Tuned bars hang on a 4 mm cord, and this support carries the cord between two neighbouring bars, above a hardwood rail 18 mm wide and 50 mm deep. Heights count from the rail's top: the cord's middle runs at 26.25 mm, parallel to the rail, and the bars' playing face is at 31 mm, which nothing may pass. The gap between bars is 11 mm, and a rubber sleeve of 10 mm outside diameter has to fit round the support up to the cord. The cord must lift straight out of it when the strung row comes off for transport. The cord is under 25 N all the time; at the ends of a row it turns a right angle round the support and pulls on it for years. There are 44 in an instrument, 17,600 a year.

At 17,600 a year a die-casting tool pays, so the post is zinc, shaped to part in two halves.

The head is a fork, open upward so that the cord drops in. Its seat is 4.2 mm wide and the prongs end 0.55 mm below the playing face. The blade is 3.5 × 7.6 mm, which leaves room for rubber toward the bars, and its edges are chamfered 0.6 mm to spare the cord.

The lasting pull at a row's end decides the root. Two runs at 25 N make 35 N, 24.75 mm above the foot. The blade alone would see 40 MPa from the run along the rail, about twice what zinc bears for good. A taper swelling to 8 mm at the foot brings it there to 35 × 24.75/50 = 17 MPa, and to about 20 MPa halfway up.

Below, a 10 mm flange seats on the rail and a 6.9 mm stem goes 15 mm deep into glue. A small key pin beside the stem aims the fork along the cord.

CAD program (FreeCAD, mm):

```python
"""Post. An outer post is an open fork. An inner one is a hook, which holds the cord down against the damper.
A strung row is laid on 5 toward the middle and drawn outward: the inner run slides into the hooks, and the outer drops into the forks."""

import FreeCAD as App
import Part
from FreeCAD import Vector

BAR_T = 10
BAR_TOP = 812
CORD_HOLE, CORD_D = 4.5, 4
CORD_Z = BAR_TOP - BAR_T / 2 + (CORD_HOLE - CORD_D) / 2
POST_W, POST_T, POST_TOP, POST_EDGE, CORD_SEAT = 7.6, 3.5, 4.2, 0.6, 4.2  # heights count from the cord's middle
POST_ROOT_D, POST_ROOT_TIP, POST_ROOT_END = 8, 3.2, -3  # inside the sleeve
SLEEVE_D = 10
POST_D, POST_DEEP, POST_PLAY, POST_FOOT, POST_KEY_D, POST_KEY_L, POST_KEY_AT = 7, 15, 0.1, 1.5, 2.5, 5, 3.7  # glued into the rail, seated on its foot and aimed by its key
RAIL_TOP = 781
POST_H = CORD_Z - RAIL_TOP


def rounded(*corners):
    """A plate of the post's thickness from corners (u, v) or (u, v, radius)."""
    points = [Vector(-POST_T / 2, c[0], c[1]) for c in corners]
    plate = Part.Face(Part.makePolygon(points + points[:1])).extrude(Vector(POST_T, 0, 0))
    for u, v, r in [c for c in corners if c[2:]]:
        corner = Vector(0, u, v)
        edge = min(plate.Edges, key=lambda e: e.CenterOfMass.distanceToPoint(corner))
        plate = plate.makeFillet(r, [edge])
    return plate


def post_root():
    """A post swells toward its foot, since those at the ends of a row bear the cord's pull for good"""
    foot = POST_FOOT - POST_H
    return Part.makeCone(POST_ROOT_D / 2, POST_ROOT_TIP / 2, POST_ROOT_END - foot, Vector(0, 0, foot))


w, seat, floor, foot = POST_W / 2, CORD_SEAT / 2, -CORD_D / 2, POST_FOOT - POST_H
fork = [(-seat, POST_TOP, 0.8), (-seat, floor, 2), (seat, floor, 2), (seat, POST_TOP, 0.8), (w, POST_TOP, 0.8)]
r, tip = (POST_D - POST_PLAY) / 2, -POST_H - POST_DEEP

key = Part.makeCylinder(
    (POST_KEY_D - POST_PLAY) / 2, POST_KEY_L, Vector(0, -POST_KEY_AT, -POST_H - POST_KEY_L)
)
plate = rounded((w, foot), (-w, foot), (-w, POST_TOP, 0.8), *fork)
rim = [
    e for e in plate.Edges
    if abs(abs(e.CenterOfMass.x) - POST_T / 2) < 1e-6 and e.CenterOfMass.z > foot + 1
]
post = plate.makeChamfer(POST_EDGE, rim).multiFuse([
    Part.makeCone(r - 0.8, r, 2, Vector(0, 0, tip)),
    Part.makeCylinder(r, POST_DEEP - 2, Vector(0, 0, tip + 2)),
    Part.makeCylinder(SLEEVE_D / 2, POST_FOOT, Vector(0, 0, -POST_H)),
    post_root(),
    key,
]).removeSplitter()

result = post
Part.show(result)
```
